Between a robot's tool-roll joint and its gripper sits one connecting piece, which takes 7 N·m of twist and about 2 N·m of bending. The roll output's face is z = 0, 5 mm down a 41 mm opening, with a 12 mm pilot 1.5 mm high, and on a 27 mm circle a 3 mm pin at 0°, 3 mm high, and six M3 threads at 30° and every 60° on. The gripper's 74 mm barrel, with a flat pad 25 mm wide at y = -37.5, starts at z = 20; four M3 screws come out of it on a 64.6 mm circle at 50°, 130°, 230° and 310°, reaching 5 mm further, two 4 mm dowels stand at 90° and 270° on the same circle, and a warm actuator 56 mm across ends 0.5 mm above the joint. The yearly quantity is 100.

Two bolt circles have to be joined within 20 mm of length. A 35 mm hub, 10 mm high, goes down into the roll joint's opening with 3 mm of room all round. A 10 mm disc follows the barrel's outline, pad included.

PLA is enough here, and without steel sleeves. If the six hub screws lost their clamp, the pin would bear first, as its slot leaves it 0.1 mm a side and the holes leave the screws 0.2 mm. At 7 N·m it would press 519 N on 2.5 mm of slot wall, or 69 MPa, and crush it. After 0.1 mm the six screws would take over, with 86 N on each, or 2 MPa over 15 mm of hole. So the part would hold, but with some 0.85° of play each way until the screws are tightened again. The heads and washers sit in 5 mm counterbores, clear of the actuator.

The barrel's long screws end in heat-set inserts. The two dowels fix its angle and take side load off those screws.

The actuator's driver sits close above the disc. Four shallow pockets, 5 mm deep between 39 and 56 mm diameter, keep air behind it. The ribs between them run out toward the four long screws. The disc prints on the bed with the hub upward.

The model, in build123d:

```python
"""Gripper adapter."""

from collections import namedtuple
from build123d import *

UP = (Align.CENTER, Align.CENTER, Align.MIN)
DOWN = (Align.CENTER, Align.CENTER, Align.MAX)
EDGE = 2  # chamfer on outer edges
LEAD_IN = 0.5
FIT = 0.2  # play of pilot, pin and dowels
Thread = namedtuple("Thread", "d pitch clear head_d head_h key sink_d washer_d washer_t sleeve_d")
M3 = Thread(3, 0.5, 3.4, 5.5, 3, 2.5, 6, 7, 0.5, 5)
WASHER_PLAY = 0.5
INSERT_D = 4
INSERT_HOLE = 7.5
DOWEL_D, DOWEL_L = 4, 8
Unit = namedtuple("Unit", "d length boss_d face out_d case_pcd case_screw out_pcd out_screw tapped pilot_d pin_d opening")
SMALL = Unit(56, 45, 40, 1, 35, 50, M3, 27, M3, 7, 12, 3, 41)  # DM-J4310
PILOT_H, PIN_H = 1.5, 3  # pilot and clocking pin on the output; the clamped screws carry the torque
PIN_SLOT = 0.6  # the pin lies in a radial slot this much longer than wide, so that the pilot alone centres the hub
OUTPUT_ANGLES = range(30, 360, 60)
HUB_GRIP = 15  # plastic under the heads of the M3 x 20 hub screws
BARREL_D = 74
PAD_W = 25
PAD_Y = 37.5
ADAPTER_HUB_D, ADAPTER_HUB_H, ADAPTER_T = 35, 10, 10
ADAPTER_AIR_D, ADAPTER_AIR_H, ADAPTER_RIB = 39, 5, 4  # air behind the actuator's driver, between ribs to the long screws
STAY_PCD = 64.6
STAY_ANGLES = (50, 130, 230, 310)
BARREL_PIN_ANGLES = (90, 270)  # dowels between adapter and barrel


def ring(pcd, angles, z=0):
    return [Rot(0, 0, a) * Pos(pcd / 2, 0, z) for a in angles]


FLIP = Rot(180, 0, 0)


def drill(places, d, depth):
    with Locations(*places):
        Cylinder(d / 2, depth, align=DOWN, mode=Mode.SUBTRACT)


def lead_in(places, d):
    with Locations(*places):
        Cone(d / 2 - LEAD_IN, d / 2 + LEAD_IN, 2 * LEAD_IN, align=DOWN, mode=Mode.SUBTRACT)


def dowel_holes(places):
    drill(places, DOWEL_D + FIT, DOWEL_L / 2 + FIT)
    lead_in(places, DOWEL_D + FIT)


def screw_holes(heads, thread, grip, sink, washers=False, sleeves=False):
    """Holes for screws or their sleeves below the faces that the heads bear on, counterbores above them."""
    drill(heads, thread.sleeve_d if sleeves else thread.clear, grip)
    drill([h * FLIP for h in heads], thread.washer_d + WASHER_PLAY if washers else thread.sink_d, sink)


def hub_screws(unit, grip):
    return ring(unit.out_pcd, OUTPUT_ANGLES, grip)


def hub_seat(at, unit, grip, sink, washers=True, sleeves=True):
    """Face of a hub on an output: a bore for the pilot, a slot for the pin, and six screws."""
    drill([at * FLIP], unit.pilot_d + FIT, PILOT_H + LEAD_IN)
    lead_in([at * FLIP], unit.pilot_d + FIT)
    pin = Plane(at * Pos(unit.out_pcd / 2, 0, 0))
    with BuildSketch(pin) as slot:
        SlotCenterToCenter(PIN_SLOT, unit.pin_d + FIT)
    extrude(slot.sketch, PIN_H + LEAD_IN, mode=Mode.SUBTRACT)
    with BuildSketch(pin) as mouth:
        SlotCenterToCenter(PIN_SLOT, unit.pin_d + FIT + 2 * LEAD_IN)
    extrude(mouth.sketch, LEAD_IN, taper=45, mode=Mode.SUBTRACT)
    screw_holes([at * s for s in hub_screws(unit, grip)], unit.out_screw, grip, sink, washers, sleeves)


ADAPTER_FACE = Pos(0, 0, ADAPTER_HUB_H + ADAPTER_T)
BARREL_PINS = ring(STAY_PCD, BARREL_PIN_ANGLES)


def barrel_outline(z):
    with BuildSketch(Plane.XY.offset(z)) as outline:
        Circle(BARREL_D / 2)
        Rectangle(PAD_W, PAD_Y, align=(Align.CENTER, Align.MAX))
    return outline.sketch


with BuildPart() as adapter:
    extrude(barrel_outline(ADAPTER_HUB_H), ADAPTER_T)
    chamfer(adapter.edges().group_by(Axis.Z)[0], EDGE)
    Cylinder(ADAPTER_HUB_D / 2, ADAPTER_HUB_H, align=UP)
    chamfer(adapter.edges().group_by(Axis.Z)[0], LEAD_IN)
    hub_seat(Pos(), SMALL, HUB_GRIP, ADAPTER_T, sleeves=False)
    drill([ADAPTER_FACE * p for p in ring(STAY_PCD, STAY_ANGLES)], INSERT_D, INSERT_HOLE)
    dowel_holes([ADAPTER_FACE * p for p in BARREL_PINS])
    with BuildSketch(Plane(ADAPTER_FACE)):
        Circle(SMALL.d / 2)
        Circle(ADAPTER_AIR_D / 2, mode=Mode.SUBTRACT)
        with Locations(*ring(SMALL.d, STAY_ANGLES)):
            Rectangle(SMALL.d, ADAPTER_RIB, mode=Mode.SUBTRACT)
    extrude(amount=-ADAPTER_AIR_H, mode=Mode.SUBTRACT)

result = adapter.part
```
